The debris basket of a pool robot is moulded in polypropylene, with walls 2.2 mm thick. Each of its two long sides has a window field of 124 x 100 mm with 3 mm corner radii, divided into four by a cross of bars 6 mm wide; the largest opening is 59 x 49 mm. A filter has to cover the field, flush with the wall's inner face. Water flows from the inside out at about 65 mm/s, and a clogged filter may see 5 kPa. It must stop grit of 0.25 mm, rinse clean under a hose, and last in chlorinated water. That makes 60,000 a year.

Grit of 0.25 mm asks for openings of 0.2 mm, which woven cloth gives with plenty of open area. I choose polypropylene cloth, 0.3 mm thick. It is the basket's own material, so the basket can be moulded on to it and the two bond without glue or a clamping frame.

One piece covers all four windows. It measures 130 x 106 mm, which laps the field by 3 mm all round, and the bars hold it across the middle. Because it lies on the inner face, the flow presses it against the bars and doesn't peel it off. Clogged, the largest window carries 0.005 x 59 x 49 = 14 N, spread along its edges.

The blank is flat with 6 mm corners, so a steel-rule die cuts it from the roll. It is the same either way round, so one die serves both sides.

The part in build123d (millimetres):

```python
"""Side mesh."""

import math
from build123d import *

DRAFT = 0.7  # degrees, on every moulded wall that has no other
MOUTH = [(22, 0), (22, 36, 12), (-25.5, 56, 3), (-25.5, 85, 4), (123, 85, 5), (123, 0)]
MOUTH_Z = 245
BASKET_DRAFT = 1.2
INLET_Z, SUMP_Z = 108.5, 50
MESH, MESH_LAP = 0.3, 3


def rectangle(x0, x1, y0, y1, r=0):
    return [(x0, y0, r), (x1, y0, r), (x1, y1, r), (x0, y1, r)]


def grown(corners, grow):
    """The corners (x, y, radius) of an outline that is moved outward by grow."""
    points, moved = [Vector(c[0], c[1]) for c in corners], []
    hand = math.copysign(1, sum(a.cross(b).Z for a, b in zip(points, points[1:] + points[:1])))
    for k, p in enumerate(points):
        a, b = (p - points[k - 1]).normalized(), (points[(k + 1) % len(points)] - p).normalized()
        p += Vector(a.Y + b.Y, -a.X - b.X) * (hand * grow / (1 + a.dot(b)))
        moved.append((p.X, p.Y, max(corners[k][2] + grow * math.copysign(1, a.cross(b).Z * hand), 0.3) if len(corners[k]) > 2 and corners[k][2] else 0))
    return moved


def outline(corners, grow=0.0, z=0.0):
    """A closed wire through corners (x, y, radius), moved outward by grow."""
    corners, bends = grown(corners, grow), []
    points = [Vector(x, y, z) for x, y, _ in corners]
    for k, p in enumerate(points):
        a, b, r = (p - points[k - 1]).normalized(), (points[(k + 1) % len(points)] - p).normalized(), corners[k][2]
        turn = math.atan2(a.cross(b).Z, a.dot(b))
        reach = r * math.tan(abs(turn) / 2)
        bends.append((p - a * reach, p + (b - a).normalized() * (r / math.cos(turn / 2) - r), p + b * reach) if r else (p,))
    edges = []
    for bend, following in zip(bends, bends[1:] + bends[:1]):
        edges += [Edge.make_three_point_arc(*bend)] if len(bend) > 1 else []
        edges.append(Edge.make_line(bend[-1], following[0]))
    return Wire(edges)


def prism(corners, z0, z1, draft=DRAFT, grow=0.0, true_at=None, at=Plane.XY):
    """The outline from z0 to z1, narrowing that way by its draft; it has its own size at true_at (z0)."""
    lean = math.tan(math.radians(draft)) * math.copysign(1, z1 - z0)
    first, last = (at * outline(corners, grow - lean * (z - (z0 if true_at is None else true_at)), z) for z in (z0, z1))
    return Solid.make_loft([first, last], ruled=True) if draft else Solid.extrude(Face(first), at.z_dir * (z1 - z0))


def wall_plane(origin, out, lean):
    """A wall of the basket seen from outside: out is the way it faces, and it leans in toward the floor."""
    out = Vector(out)
    return Plane(origin, Vector(0, 0, 1).cross(out), out * math.cos(t := math.radians(lean)) - Vector(0, 0, math.sin(t)))


PANELS = {
    "side": (wall_plane((0, MOUTH[3][1], MOUTH_Z), (0, 1, 0), BASKET_DRAFT), (0, 1, 0), rectangle(-110, 14, -122, -22, 3), [(-51, -45, -130, 0), (-120, 20, -73, -67)]),
    "hopper": (wall_plane((0, 60, SUMP_Z), (0, 1, 0), math.degrees(math.atan2(32, 130 - SUMP_Z))), (0, 1, 0), [(-28, 7, 3), (5, 7, 3), (14, 53, 3), (-54, 53, 3)], []),
    "ramp": (wall_plane((31, 0, SUMP_Z), (1, 0, 0), math.degrees(math.atan2(35, INLET_Z - SUMP_Z))), (1, 0, 0), [(-57, 8, 3), (57, 8, 3), (74, 60, 3), (-74, 60, 3)], [(-5, 5, 0, 70)]),
    "front": (wall_plane((MOUTH[4][0], 0, MOUTH_Z), (1, 0, 0), BASKET_DRAFT), (1, 0, 0), rectangle(-68, 68, -118, -36, 3), [(-3, 3, -130, 0)]),
    "rear": (wall_plane((MOUTH[3][0], 70, MOUTH_Z), (-1, 0, 0), BASKET_DRAFT), (-1, 0, 0), rectangle(-7, 7, -120, 8, 2), [(-20, 20, -80, -70)]),
}
name = "side"

with BuildPart() as mesh:
    add(prism(PANELS[name][2], 0, MESH, 0, MESH_LAP))

result = mesh.part
```
